Needed 400 times a year, this crosspiece passes a crank's push to a tug's spring-lifted tow pin and stops the pin turning. With the pin's axis as datum, it fits a 30 mm neck under a 35 mm shoulder, where 15 mm of height is free above a circlip, and a groove for a set screw, 6.2 mm wide and 27 mm across its floor, runs round the middle of that height; two upright 10 mm rods stand at y = ±46, and a 16 mm crank roller rolls on its top from x = −39.5 to −28.5 and y = −22.5 to 22.5. The roller presses with up to 58 N over a 45 mm stroke, or with about 310 N at mid-stroke if the pin sticks and the motor stalls, a proximity switch at x = −40.5, y = −44, good for 2 mm on any metal, must see the edge at 1.5 mm, and the spring has only 33 N left at the top, in dry indoor air.

The block rides on a spring that is down to 33 N at the top, so weight counts. In aluminium it weighs about 0.25 kg; steel would add nearly 5 N. Even the 310 N of a stuck pin is little for 6061 at 15 mm thick. It is milled from 20 mm plate.

In plan it runs from x = −39 to 24 and y = ±56. The first edge reaches under the roller and passes the switch at 1.5 mm, and the width takes in both rods. Their holes are 10.5 mm: the rods only stop rotation, and a closer fit would fight the pin's own bush.

A tapped M6 hole runs at mid-thickness from the face at x = 24 to the 30 mm bore. Its set screw reaches the groove in the pin's neck and keeps the pin from turning in the block.

The part in build123d (millimetres):

```python
"""Pin block."""

from build123d import *

PIN_NECK = 30
CARRIER_T = 15
CARRIER_X = (-39, 24)
CARRIER_Y = 56
ROD_Y = 46
ROD_D = 10
DOWN = (Align.CENTER, Align.CENTER, Align.MAX)
X = Vector(1, 0, 0)
Z = Vector(0, 0, 1)


def facing(x, y, z, normal=Z):
    """A place on a face, its z out of the face."""
    return Location(Plane((x, y, z), z_dir=normal))


def drilled(d, depth):
    Cylinder(d / 2, depth, align=DOWN, mode=Mode.SUBTRACT)


CARRIER_R = 8

with BuildPart() as block:
    with BuildSketch():
        with Locations((sum(CARRIER_X) / 2, 0)):
            RectangleRounded(CARRIER_X[1] - CARRIER_X[0], 2 * CARRIER_Y, CARRIER_R)
    extrude(amount=-CARRIER_T)
    drilled(PIN_NECK, CARRIER_T)
    with Locations((0, -ROD_Y), (0, ROD_Y)):
        drilled(ROD_D + 0.5, CARRIER_T)
    with Locations(facing(CARRIER_X[1], 0, -CARRIER_T / 2, X)):
        drilled(6, CARRIER_X[1])

result = block.part
```
